- The soft nose of a pipette controller: grips and seals any serological pipette with an end of 4.8 to 8.0 mm, and joins it to a disc filter.
- Datum: the end face of the rigid tube that surrounds and clamps the part. Heights are positive towards the filter.
- Tube: 17.8 mm bore at 0, widening to 18.6 mm at its mouth, 41 mm below; 20.4 mm outside at 0.
- Filter: flat face at +4. Its round hub, 6.5 mm outside, hangs from there to −4.5.
- The user pushes pipettes in along the axis with up to 20 N. A wide one should not swing by more than about 5°.
- Pulling the part must draw the filter out of its upper connection, which holds with about 8 N.
- Steamed at 121 °C for 20 minutes, again and again. 50,000 a year.

Repeated steam and a soft grip point to silicone, moulded on two pins that meet at the bore's throat.

One taper serves all pipettes: 9.3 mm down to 4.3 mm over 22 mm. An 8 mm end meets it early, though, and would wobble. So a guide of 9.9 to 9.3 mm, 10 mm long, lies in front. The 8 mm end then seats 15.7 mm inside, with 0.95 mm of play at the entrance, and can tilt by only 3.6° in the part. The part itself can lean by about 1° more, as the tube's mouth leaves it 0.5 mm a side. That makes some 4.6° in all, still within 5°. A 4.8 mm end seats about 30 mm inside.

Above the throat, a 5.5 mm bore stretches by 18% over the 6.5 mm hub. I estimate that it holds with 19 N, well over the 8 N needed to draw the filter out.

The body is 17.6 mm across, so the tube backs it closely. A 21.6 mm flange lies between tube and filter. It is 4.4 mm thick in a 4.0 mm gap, so it is clamped without play. The lower end stays 1 mm inside the tube.

CAD program (CadQuery, mm):

```python
"""Pipette adapter. Heights count from its lower end, which lies 40 below the end face of the tube that clamps it."""

import cadquery as cq

HOUSING_Z = 41
ADAPTER_Z, ADAPTER_L, ADAPTER_R = 1, 44, 8.8
GUIDE_L, TAPER_L = 10, 22
THROAT = GUIDE_L + TAPER_L
SQUEEZE = 0.4

# Nose for serological pipettes, 9.3 to 4.3 over 22, behind a guide that keeps wide ones from swinging.
# The upper bore grips the filter's hub hard enough to draw the filter out, and the rigid tube squeezes the flange
flange, wide, narrow, hub = HOUSING_Z - ADAPTER_Z - SQUEEZE, 9.3 / 2, 4.3 / 2, 2.75
bore = (
    cq.Workplane("XZ")
    .polyline([(0, 0), (wide + 0.8, 0), (wide + 0.3, 0.5), (wide, GUIDE_L), (narrow, THROAT),
               (hub, THROAT + 2), (hub, ADAPTER_L - 0.8), (3.5, ADAPTER_L), (0, ADAPTER_L)])
    .close()
    .revolve(360, (0, 0, 0), (0, 1, 0))
)
adapter = (
    cq.Workplane("XZ")
    .lineTo(ADAPTER_R - 0.5, 0)
    .tangentArcPoint((ADAPTER_R, 0.5), relative=False)
    .lineTo(ADAPTER_R, flange)
    .lineTo(ADAPTER_R + 2, flange)
    .lineTo(ADAPTER_R + 2, ADAPTER_L)
    .lineTo(0, ADAPTER_L)
    .close()
    .revolve(360, (0, 0, 0), (0, 1, 0))
    .cut(bore)
)

result = adapter
```
